Lower half of a tethered colon robot's body, split at z = 0. Datum: centre of the nose face; y runs rearward. Sizes in mm.

- Drives: Ø6 at x ±9.3, y 22.6 to 56.8, with keys 3.5 x 2.4 at y 30.5. Worms in front: Ø3.9, hub Ø5.4, bearing Ø3.175 at y 0.2.
- Camera: Ø5.5, y −4.6 to 19, with a key 3.5 x 2.4 at x 2.75, y 1; 20 N rearward.
- Lamps: Ø3 at x ±9.3, z −4.4. Their leads run rearward.
- Two treads, radius 5.15, on axles tilted 30°, 8.77 from centre, at y 10.4, 28.7, 47. Along axles from middle: tread 0.65–4.65, first's worm wheel (Ø5.9) 7–9. The axles are 00-90 x 1/2 inch screws, heads (Ø2.05) seated at 10.4, threaded into this shell's middle ridge.
- Tool tube: Ø3.175 at z −7, rising from y 30 to z −2.6 at y 72.
- Tether anchor: waist 9.6 wide, from z −1.3, y 57.1–60; 20 N rearward.
- Upper shell: 00-90 x 1/2 inch bolts (±13.1, 2.8), heads seated at z 5.5, nuts 1.19 high under this shell, M1.6 screws (±8, 58.5), Ø1 dowels (±13.6, 36).
- Wet, against mucosa. Ten a year.

Ten a year don't pay for a mould, and the seats need close fits, so I mill the shell from solid ABS. Nearly every room opens to the seam, where a cutter reaches it, and drives and camera drop in from above with 0.05 mm of play on the diameter.

The long lower edges are cut square to the treads, 13.2 mm from the centre. That leaves the treads 0.7 mm proud over their end pulleys. The slot rims along the ridge are rounded to 0.5 mm, because they slide on mucosa.

A 0.6 mm wall stops each gearhead's face. Behind the camera stands a stop 1.4 mm high and 2 mm long, split by a 1 mm groove for the lamp leads. With 20 N at half its height it sees 20 x 0.7 / 0.93 = 15 MPa.

The tool tube enters through a hole in the chin, then lies in an open trough that rises to the collar. The leads of camera, lamps and sensor share that trough, and its walls keep them off the treads.

The front bolts come out at the rounded cheeks, against mucosa. With nuts seated at z −5.2 and bolts of the full 12.7 mm, which end at z −7.2, both would stand up to 0.7 mm proud. So the nut seats lie at z −3.5, and I've asked the bolts' designer to have them cut to 10.1 mm, which ends them at z −4.6, inside the nuts. The nuts' outermost corners then lie 0.07 mm under the skin. In front the rims of their wells run out thin and sharp, so the wells are filled flush with silicone once the nuts are tight. It is picked out again to open the shells.

CAD program (build123d, mm):

```python
"""Lower shell."""

from functools import cache
from math import cos, radians, sin
from build123d import *

LENGTH, WIDTH, SHELL_H = 60, 30, 9.4
SEAM_EDGE = 0.1  # the shells close face to face, and their broken edges draw the seam
TILT = 30
COS, SIN = cos(radians(TILT)), sin(radians(TILT))
SHOULDER_OUT, SHOULDER_R = 13.2, 4
BODY_L, TAIL_R = 56.5, 2
BROW_Z, BROW_R = 2, 9
CHIN_Z, CHIN_R, CHIN_ANGLE = 2, 6.5, 58
CHEEK_X, CHEEK_R, NOSE_EDGE_R = 15.4, 4.5, 1.2
BOSS_D, BOSS_L, BOSS_ROOT_R, BOSS_EDGE_R = 7.4, 1.8, 0.8, 0.5
COLLAR_W, COLLAR_H, COLLAR_OUT, COLLAR_R, COLLAR_EDGE_R = 29, 6.5, 11.7, 2.5, 0.6
HOSE_BOSS_D, HOSE_BOSS_BLEND = 5.2, 0.85
PITCH = 2.032
SPAN = 9 * PITCH
TREAD_IN = 0.65
FIRST_AXLE = {1: 6.9, -1: 10.4}  # upper and lower treads
SLOT_IN, SLOT_OUT, BAY_OUT, BAY_END, BAY_BLEND = 0.4, 4.9, 5.9, 21, 0.8
SLOT_LEAD, SLOT_TRAIL = {1: 5.8, -1: 6.1}, 6.4
SLOT_R = 1.6  # the cutter's radius
NOTCH_OUT, NOTCH_R, RIM_R = 6.8, 0.4, 0.5
END_PLAY = 0.1
LEAD_IN = 0.3
PLAY = 0.05
HUB_IN = SLOT_IN + END_PLAY
THRUST_L = TREAD_IN - HUB_IN
WORM_X = 9.3
WORM_MODULE = 0.4
WORM_STARTS = 4
WHEEL_TEETH = 11
LEAD_ANGLE = 31
WORM_PITCH_R = WORM_STARTS * WORM_MODULE / sin(radians(LEAD_ANGLE)) / 2
WHEEL_PITCH_R = WHEEL_TEETH * WORM_MODULE / cos(radians(LEAD_ANGLE)) / 2
WHEEL_W = 2
WHEEL_IN = 7
WHEEL_END = WHEEL_IN + WHEEL_W + THRUST_L
AXLE_OUT = WORM_X * SIN + WORM_PITCH_R + WHEEL_PITCH_R
POCKET_L, POCKET_OUT, POCKET_R = 8.4, 12, 1.25  # a wheel's tips clear the floor and the corners of its pocket by 0.15 at full end play
SPUR_MODULE = 0.4
SPUR_TEETH = 20
WHEEL_Y = {1: FIRST_AXLE[1] + SPUR_MODULE * SPUR_TEETH, -1: FIRST_AXLE[-1]}
SCREW_D = 1.194
SCREW_HOLE = 1.3
AXLE_HEAD_D = 2.05
AXLE_SEAT = 10.4
AXLE_HOLE, AXLE_WELL, AXLE_EXIT, DRILL_POINT = 1.25, 2.25, -5, 0.3  # a point of 118 deg is 0.3 x d long
WELL_END = AXLE_SEAT + DRILL_POINT * (AXLE_WELL - AXLE_HEAD_D)
BOLT_X, BOLT_Y, BOLT_SEAT, SPOT_FACE_D = 13.1, 2.8, {1: 5.5, -1: 3.5}, {1: 2.4, -1: 2.6}  # the nuts stay under the rounded cheeks
TAIL_SCREW_X = 8
TAIL_SCREW_Y = 58.5
TAIL_SEAT = 4.6
TAIL_RECESS = 3.3
TAIL_SCREW_HOLE = 1.7
DOWEL_X = 13.6
DOWEL_Y = 36
DOWEL_HOLE, DOWEL_DEPTH = 1.05, {1: 2.4, -1: 2}  # slip fits: the closed shells keep the dowels in
MOTOR_D = 6
GEARHEAD_Y = 22.6
GEARHEAD_L = 15
MOTOR_L = 15
ENCODER_L = 4
MOTOR_Y = GEARHEAD_Y + GEARHEAD_L
ENCODER_Y = MOTOR_Y + MOTOR_L
COUPLING_Y = 18.5
SLEEVE_T, SLEEVE_L, SLEEVE_RELIEF = 0.05, 4, 0.1
SLEEVE_Y = MOTOR_Y - SLEEVE_L / 2
COAT_T, COAT_LAP, COAT_RELIEF = 0.15, 1.4, 0.4
COAT_Y, COAT_END = ENCODER_Y - COAT_LAP, ENCODER_Y + ENCODER_L + COAT_T
CRADLE_D, SLEEVE_WAY_D = MOTOR_D + PLAY, MOTOR_D + 2 * (SLEEVE_T + SLEEVE_RELIEF)
SLEEVE_WAY_Y, SLEEVE_WAY_END = SLEEVE_Y - 1, SLEEVE_Y + SLEEVE_L + 1
KEY_L, KEY_W, KEY_H, KEY_POCKET_R, DRIVE_KEY_Y, CAMERA_KEY_Y = 3.5, 2.4, 1, 0.4, 30.5, 1
BEARING_W = 1.191
BEARING_Y = 0.2
BEARING_SEAT_D = 3.2
BEARING_FLOAT = 0.5  # room behind the outer ring, so that the gearhead alone sets the worm lengthwise
BEARING_SEAT_END = BEARING_Y + BEARING_W + BEARING_FLOAT
HOLD_FRONT, HOLD_END = 3.2, COAT_END + COAT_RELIEF
ANCHOR_H = 5
ANCHOR_Z = 1.2
ANCHOR_Y = 55.9
WAIST_W = 9.6
CAMERA_D, CAMERA_OUT, CAMERA_END = 5.5, 4.6, 19
HOLD = (-8.2, 8.2, HOLD_FRONT, HOLD_END, CAMERA_D / 2, SLOT_R)
TETHER_WAY = {up: (-WAIST_W / 2 - PLAY, WAIST_W / 2 + PLAY, HOLD_END - 4, LENGTH + 3, ANCHOR_H / 2 + up * ANCHOR_Z + PLAY, SLOT_R) for up in (1, -1)}
ANCHOR_BAY = (-7, 7, ANCHOR_Y - 3, HOLD_END, TETHER_WAY[1][4], POCKET_R)
COUPLING_BAY = {1: (6, 12.4, COUPLING_Y - 0.7, GEARHEAD_Y + 0.6, 3.1, POCKET_R), -1: (5.8, 12.8, COUPLING_Y - 0.7, GEARHEAD_Y - 0.6, 2.9, POCKET_R)}
GEARHEAD_BAY = (5, 13.6, GEARHEAD_Y, GEARHEAD_Y + 2.6, 3.1, POCKET_R)
ENCODER_BAY = (6, 13.6, COAT_Y - 1, HOLD_END, MOTOR_D / 2 + COAT_T + COAT_RELIEF, POCKET_R)
DRIVE_KEY_X, CAMERA_KEY_X = WORM_X + MOTOR_D / 2, CAMERA_D / 2
DRIVE_KEY_WAY, CAMERA_KEY_WAY = [(x - KEY_H, x + KEY_H + KEY_POCKET_R, y - PLAY / 2, y + KEY_L + PLAY / 2, (KEY_W + PLAY) / 2, KEY_POCKET_R)
                                 for x, y in ((DRIVE_KEY_X, DRIVE_KEY_Y), (CAMERA_KEY_X, CAMERA_KEY_Y))]
LED_WAY = (4, 11.4, HOLD_FRONT, HOLD_FRONT + 1.8, 4.9, 0.85)
LINK_WAY = (-5.5, 5.5, HOLD_FRONT, HOLD_FRONT + 2.2, 3.8, 0.85)
LAMP_WAY = (-0.5, 0.5, HOLD_FRONT + 1.7, CAMERA_END + 3.5, 3.3, KEY_POCKET_R)  # under the camera and through its stop
CAMERA_STOP_W, CAMERA_STOP_L, CAMERA_STOP_H = 2.4, 2, 1.4
WORM_WAY_D, WORM_WAY_Y, SHANK_WAY_D = 4.763, 8, 2.6
LED_Z = -4.4
LED_HOLE = 3.1
PORT_X = 2.4
PORT_Z = 6.35
RIDGE_RELIEF = (-4.7, 4.7, 12, 46, PORT_Z, SLOT_R)  # a room of the upper shell
TOOL_Z, TOOL_HOLE, TOOL_HOLE_END = -7, 3.2, 25
MOUTH = (-1.5, 1.5, 1, 6.9, 1.4)  # takes the feather edge off the tool channel's mouth
TROUGH_Y, TROUGH_W, TROUGH_START_D = 23.5, 3.25, 3.5
TOOL_RISE_Y, TOOL_LEVEL_Y, TOOL_TAIL_Z = 30, 72, -2.6  # bends of R100, which pass forceps of 2.4 with a rigid tip of 15
SIDES = (1, -1)
FOOT = (Align.CENTER, Align.CENTER, Align.MIN)


def pulley_axles(up):
    return [FIRST_AXLE[up] + k * SPAN for k in range(3)]


def axles(up):
    return sorted({*pulley_axles(up), WHEEL_Y[up]})


def tread_plane(side, up, y=0, across=0, out=AXLE_OUT):
    """z along the axles toward the flank, y out of the body."""
    along, outward = Vector(side * COS, 0, -up * SIN), Vector(side * SIN, 0, up * COS)
    return Plane(along * across + outward * out + Vector(0, y, 0), x_dir=outward.cross(along), z_dir=along)


def slot_plane(side, up, out):
    """x across the tread, z out of the body or into it, y along the robot."""
    along = Vector(side * COS, 0, -up * SIN)
    return Plane(Vector(side * SIN, 0, up * COS) * out, x_dir=along, z_dir=along.cross(Vector(0, 1, 0)))


def station(y):
    """The cross-section at y; it looks forward."""
    return Plane.XZ.offset(-y)


def rounded_box(x0, x1, y0, y1, radius):
    with BuildSketch() as box:
        with Locations(((x0 + x1) / 2, (y0 + y1) / 2)):
            RectangleRounded(x1 - x0, y1 - y0, radius)
    return box.sketch


def octagon(width, high, shoulder, radius):
    """The body's section: a rectangle whose corners are cut square to the treads."""
    top_x, flank_z = (shoulder - high * COS) / SIN, (shoulder - width / 2 * SIN) / COS
    right = [(top_x, -high), (width / 2, -flank_z), (width / 2, flank_z), (top_x, high)]
    with BuildSketch() as section:
        Polygon(*right, *[(-x, -z) for x, z in right], align=None)
        fillet(section.vertices(), radius)
    return section.sketch


def collar_section():
    outline = octagon(COLLAR_W, COLLAR_H, COLLAR_OUT, COLLAR_R)
    with BuildSketch() as section:
        add(outline)
        with Locations((PORT_X, PORT_Z), (-PORT_X, PORT_Z)):
            Circle(HOSE_BOSS_D / 2)
        fillet([v for v in section.vertices() if v.Y > PORT_Z and abs(v.X) < PORT_X + HOSE_BOSS_D], HOSE_BOSS_BLEND)
    return section.sketch


def slot_outline(up):
    """A tread's slot as seen along "out"; an upper one has a wider bay in front, where the spurs run."""
    front, end = FIRST_AXLE[up] - SLOT_LEAD[up], pulley_axles(up)[-1] + SLOT_TRAIL
    with BuildSketch() as slot:
        add(rounded_box(SLOT_IN, SLOT_OUT, front, end, SLOT_R))
        if up > 0:
            add(rounded_box(SLOT_IN, BAY_OUT, front, BAY_END, SLOT_R))
            fillet(slot.vertices().sort_by_distance((SLOT_OUT, BAY_END, 0))[0], BAY_BLEND)
    return slot.sketch


def wheel_pocket(up):
    """The blind pocket of a worm wheel, beside its slot."""
    return rounded_box(SLOT_OUT - 1, WHEEL_END + END_PLAY, WHEEL_Y[up] - POCKET_L / 2, WHEEL_Y[up] + POCKET_L / 2, POCKET_R)


def rooms(up):
    single = [RIDGE_RELIEF, ANCHOR_BAY] if up > 0 else [LINK_WAY]
    paired = [COUPLING_BAY[up], ENCODER_BAY, DRIVE_KEY_WAY] + [LED_WAY, GEARHEAD_BAY] * (up < 0)
    return [HOLD, TETHER_WAY[up], CAMERA_KEY_WAY, *single, *[(*sorted((side * x0, side * x1)), *rest) for x0, x1, *rest in paired for side in SIDES]]


def s_bend(start, end):
    """Two equal arcs between two points, leaving and arriving along y."""
    start, end = Vector(start), Vector(end)
    middle = (start + end) / 2
    return [Edge.make_tangent_arc(start, (0, 1, 0), middle), Edge.make_tangent_arc(end, (0, -1, 0), middle)]


def tool_rise():
    return s_bend((0, TOOL_RISE_Y, TOOL_Z), (0, TOOL_LEVEL_Y, TOOL_TAIL_Z))


@cache
def skin():
    section, collar = octagon(WIDTH, SHELL_H, SHOULDER_OUT, SHOULDER_R), collar_section()
    chin = radians(CHIN_ANGLE)
    with BuildPart() as nose:
        with BuildSketch(Plane.YZ):
            with BuildLine():
                brow = JernArc((0, BROW_Z), (0, 1), BROW_R, -80)
                jaw = JernArc((0, -CHIN_Z), (0, -1), CHIN_R, CHIN_ANGLE)
                throat = Line(jaw @ 1, jaw @ 1 + Vector(sin(chin), -cos(chin)) * 14)
                Line(brow @ 0, jaw @ 0)
                cap = Line(brow @ 1, brow @ 1 + (brow % 1) * 14)
                Polyline(cap @ 1, (LENGTH, (cap @ 1).Y), (LENGTH, (throat @ 1).Y), throat @ 1)
            make_face()
        extrude(amount=CHEEK_X, both=True)
        fillet([e for e in nose.edges() if abs(e.center().X) > CHEEK_X - 0.01 and e.center().Y < 20], CHEEK_R)
    with BuildPart() as body:
        extrude(station(BODY_L) * section, amount=BODY_L + 1)
        fillet(body.faces().sort_by(Axis.Y)[-1].edges(), TAIL_R)
        add(nose.part, mode=Mode.INTERSECT)
        flanks = [f for f in body.faces() if f.bounding_box().size.Y > BODY_L / 2]
        fillet([e for f in flanks for e in f.edges() if e.bounding_box().max.Y < 15], NOSE_EDGE_R)
        # Tether collar with the two hose bosses
        extrude(station(LENGTH) * collar, amount=LENGTH - BODY_L + 2 * TAIL_R)
        fillet(body.faces().sort_by(Axis.Y)[-1].edges(), COLLAR_EDGE_R)
        # Camera boss
        with BuildSketch(station(-BOSS_L)):
            Circle(BOSS_D / 2)
        extrude(amount=-2 * BOSS_L)
        fillet([e for e in body.edges(Select.NEW) if e.center().Y > -BOSS_L / 2], BOSS_ROOT_R)
        fillet(body.faces().sort_by(Axis.Y)[0].edges(), BOSS_EDGE_R)
    return body.part


def turned(*outline):
    """A round piece from its half section, as (radius, z)."""
    with BuildPart() as part:
        with BuildSketch(Plane.XZ):
            Polygon(*outline, align=None)
        revolve(axis=Axis.Z)
    return part.part


def drilled(plane, d, depth, mouth=0, point=DRILL_POINT):
    """A blind hole with the drill's point and a chamfered mouth, into -z of the plane."""
    entry = [(d / 2, -mouth), (d / 2 + mouth, 0)] if mouth else []
    return plane.location * turned((0, 1), (0, -depth - point * d), (d / 2, -depth), *entry, (d / 2 + mouth, 1))


def axle_bore():
    """The well ends in the drill's cone, which leads the axle in and seats its head."""
    thread, hole, well, step = SCREW_D / 2, AXLE_HOLE / 2, AXLE_WELL / 2, (SLOT_IN + SLOT_OUT) / 2
    return turned((0, AXLE_EXIT), (thread, AXLE_EXIT), (thread, step), (hole, step), (hole, WELL_END - DRILL_POINT * (AXLE_WELL - AXLE_HOLE)),
                  (well, WELL_END), (well, WIDTH / 2), (0, WIDTH / 2))


def notch_outline(side):
    """The opening in the nose for an upper tread and its spur, as seen from the front."""
    middle, high = (SLOT_IN + BAY_OUT) / 2, 9
    out = NOTCH_OUT + high / 2
    with BuildSketch() as notch:
        with Locations((side * (middle * COS + out * SIN), out * COS - middle * SIN)):
            RectangleRounded(BAY_OUT - SLOT_IN, high, NOTCH_R, rotation=-side * TILT)
    return notch.sketch


@cache
def slotted(up):
    """Half the skin with its two tread slots. Their rims slide on the bowel, and are rounded all the way."""
    outside, slot, notches = skin(), slot_outline(up), [notch_outline(side) for side in SIDES] * (up > 0)
    ridge_x = (SLOT_IN + SHELL_H * SIN) / COS
    with BuildPart() as part:
        add(outside)
        split(bisect_by=Plane.XY, keep=Keep.TOP if up > 0 else Keep.BOTTOM)
        chamfer(part.faces().sort_by(Axis.Z)[0 if up > 0 else -1].edges(), SEAM_EDGE)
        for side in SIDES:
            extrude(slot_plane(side, up, -1) * slot, amount=SHOULDER_OUT + 2, dir=tread_plane(side, up).y_dir, mode=Mode.SUBTRACT)
        for notch in notches:
            extrude(station(FIRST_AXLE[1] - SLOT_LEAD[1] + SLOT_R) * notch, amount=4, mode=Mode.SUBTRACT)
        fillet([e for e in part.edges().filter_by(Axis.Y) if abs(abs(e.center().X) - ridge_x) < 0.01], RIM_R)
    return part.part


@cache
def shell(up):
    """What the two shells have in common."""
    blank, pocket, bore = slotted(up), wheel_pocket(up), axle_bore()
    with BuildPart() as part:
        add(blank)
        for x0, x1, y0, y1, depth, radius in rooms(up):
            extrude(rounded_box(x0, x1, y0, y1, radius), amount=up * depth, mode=Mode.SUBTRACT)
        # Camera seat, 5.5
        with BuildSketch(station(-CAMERA_OUT)):
            Circle((CAMERA_D + PLAY) / 2)
        extrude(amount=-CAMERA_OUT - HOLD_FRONT, mode=Mode.SUBTRACT)
        for side in SIDES:
            # Seat of the R09 bearing, room for the worm, and the cradle of the 6 mm drive unit
            for d, y0, y1 in ((BEARING_SEAT_D, -1, BEARING_SEAT_END), (SHANK_WAY_D, 0, WORM_WAY_Y), (WORM_WAY_D, WORM_WAY_Y, GEARHEAD_Y + 0.3),
                              (CRADLE_D, GEARHEAD_Y, COAT_Y), (SLEEVE_WAY_D, SLEEVE_WAY_Y, SLEEVE_WAY_END)):
                with BuildSketch(station(y0)):
                    with Locations((side * WORM_X, 0)):
                        Circle(d / 2)
                extrude(amount=y0 - y1, mode=Mode.SUBTRACT)
            with Locations((side * WORM_X, WORM_WAY_Y, 0)):
                Sphere(WORM_WAY_D / 2, rotation=(90, 0, 0), mode=Mode.SUBTRACT)
            # Pocket of the worm wheel
            extrude(slot_plane(side, up, 0) * pocket, amount=POCKET_OUT, dir=tread_plane(side, up).y_dir, mode=Mode.SUBTRACT)
            # Axles: a well for the head, a slip fit through the shoulder, and a thread through the ridge
            for y in axles(up):
                add(tread_plane(side, up, y).location * bore, mode=Mode.SUBTRACT)
            add(drilled(Plane((side * DOWEL_X, DOWEL_Y, 0), z_dir=(0, 0, -up)), DOWEL_HOLE, DOWEL_DEPTH[up], LEAD_IN), mode=Mode.SUBTRACT)
        # Front bolts: a hole through each cheek, and a round seat for the head or the nut
        for d, z in ((SCREW_HOLE, 0), (SPOT_FACE_D[up], BOLT_SEAT[up])):
            with BuildSketch(Plane.XY.offset(up * z)):
                with Locations((BOLT_X, BOLT_Y), (-BOLT_X, BOLT_Y)):
                    Circle(d / 2)
            extrude(amount=up * SHELL_H, mode=Mode.SUBTRACT)
    return part.part


def tail_recess(side):
    """Room for a tail screw's head, open to the rear."""
    x, r = side * TAIL_SCREW_X, TAIL_RECESS / 2
    return rounded_box(x - r, x + r, TAIL_SCREW_Y - r, LENGTH + TAIL_RECESS, r - 0.05)


blank = shell(-1)
with BuildPart() as part:
    add(blank)
    # Stop behind the camera
    with Locations((0, CAMERA_END + CAMERA_STOP_L / 2, -CAMERA_D / 2)):
        Box(CAMERA_STOP_W, CAMERA_STOP_L, CAMERA_STOP_H, align=FOOT)
    # Groove of the lamps' leads
    x0, x1, y0, y1, depth, radius = LAMP_WAY
    extrude(rounded_box(x0, x1, y0, y1, radius), amount=-depth, mode=Mode.SUBTRACT)
    # Tool channel for 1/8 inch tube: a hole through the chin, then a trough that rises to the collar
    with BuildSketch(station(-1)):
        with Locations((0, TOOL_Z)):
            Circle(TOOL_HOLE / 2)
    extrude(amount=-1 - TOOL_HOLE_END, mode=Mode.SUBTRACT)
    extrude(Plane.XY.offset(TOOL_Z) * rounded_box(*MOUTH), amount=-TOOL_HOLE, mode=Mode.SUBTRACT)
    with BuildSketch(Plane.XY.offset(TOOL_Z)):
        with Locations((0, TROUGH_Y)):
            Circle(TROUGH_START_D / 2)
    extrude(amount=-TOOL_Z, mode=Mode.SUBTRACT)
    with BuildLine() as way:
        Line((0, TROUGH_Y, TOOL_Z), (0, TOOL_RISE_Y, TOOL_Z))
        add(tool_rise())
    with BuildSketch(station(TROUGH_Y)):
        with Locations((0, TOOL_Z / 2)):
            SlotCenterToCenter(-TOOL_Z, TROUGH_W, rotation=90)
    sweep(path=way.wire(), mode=Mode.SUBTRACT)
    # Seats of the 3 mm lamps
    with BuildSketch(station(-1)):
        with Locations((WORM_X, LED_Z), (-WORM_X, LED_Z)):
            Circle(LED_HOLE / 2)
    extrude(amount=-1 - HOLD_FRONT, mode=Mode.SUBTRACT)
    with BuildSketch():
        with Locations((TAIL_SCREW_X, TAIL_SCREW_Y), (-TAIL_SCREW_X, TAIL_SCREW_Y)):
            Circle(TAIL_SCREW_HOLE / 2)
    extrude(amount=-SHELL_H, mode=Mode.SUBTRACT)
    for side in SIDES:
        extrude(Plane.XY.offset(-TAIL_SEAT) * tail_recess(side), amount=-SHELL_H, mode=Mode.SUBTRACT)

result = part.part
```
